In a servo's gearbox, a fixed steel pin carries two gears. Its lower end has to be anchored in a thin floor of glass-filled nylon.
- The pin is hardened, 2.00 mm across, and must stand upright by itself until the gearbox is closed.
- The floor is 1.25 mm thick, with a moulded hole of 3.97 mm. The motor's face lies against its underside, so nothing may stand out there.
- At stall, the gears push the pin's lower end sideways with about 130 N.
- A steel pinion, 4.1 mm across its tips, turns round the pin. Its lower end is turned down to 3.6 mm and pressed flush into an anodised aluminium wheel, 14.7 mm across. That end runs 0.35 mm above the floor and needs a smooth face to rest on, with 0.05 mm of play.
- Quantity: 50,000 a year.

Pressed straight into the nylon, the pin would load it with 130 / (2 × 1.25) = 52 MPa, and in time it would lean. A bush 4 mm across spreads that over twice the width, at about 27 MPa.

I turn it from brass bar, which machines fast and makes a good rubbing face under a steel gear. The outside is knurled and pressed into the 3.97 mm hole. The bore is reamed to 1.99 mm, so the pin is 0.01 mm tight and stands by itself.

A flange of 5 mm, 0.3 mm thick, seats on the floor. It sets the height, gives the pinion its face and leaves the 0.05 mm of play. Its rim also lies under the anodised wheel, but spur teeth don't press the gear down, so the rubbing there stays light. The whole bush is 1.5 mm long, so its lower end stops 0.05 mm short of the motor. Small chamfers help pin and bush to start.

The part in OpenSCAD (millimetres):

```openscad
// Deck bush, drawn upside down: the flange's rubbing face is z = 0, and the end toward the motor is at the top.

$fn = 96;

BLEND = 0.15;
PIN_PRESS = 0.01;
CENTRE_PIN = [2, 13.8];
BUSH_D = 4;
BUSH_FLANGE_D = 5;
BUSH_FLANGE_T = 0.3;
DECK_BUSH_L = 1.5;
bore = CENTRE_PIN[0] - PIN_PRESS;
length = DECK_BUSH_L;
flange = BUSH_FLANGE_T;

// Its outside is knurled to grip in the plastic, and drawn plain
rotate_extrude()
    polygon([
        [bore / 2 + BLEND, 0],
        [BUSH_FLANGE_D / 2, 0],
        [BUSH_FLANGE_D / 2, flange],
        [BUSH_D / 2, flange],
        [BUSH_D / 2, length - BLEND],
        [BUSH_D / 2 - BLEND, length],
        [bore / 2, length],
        [bore / 2, BLEND]
    ]);
```
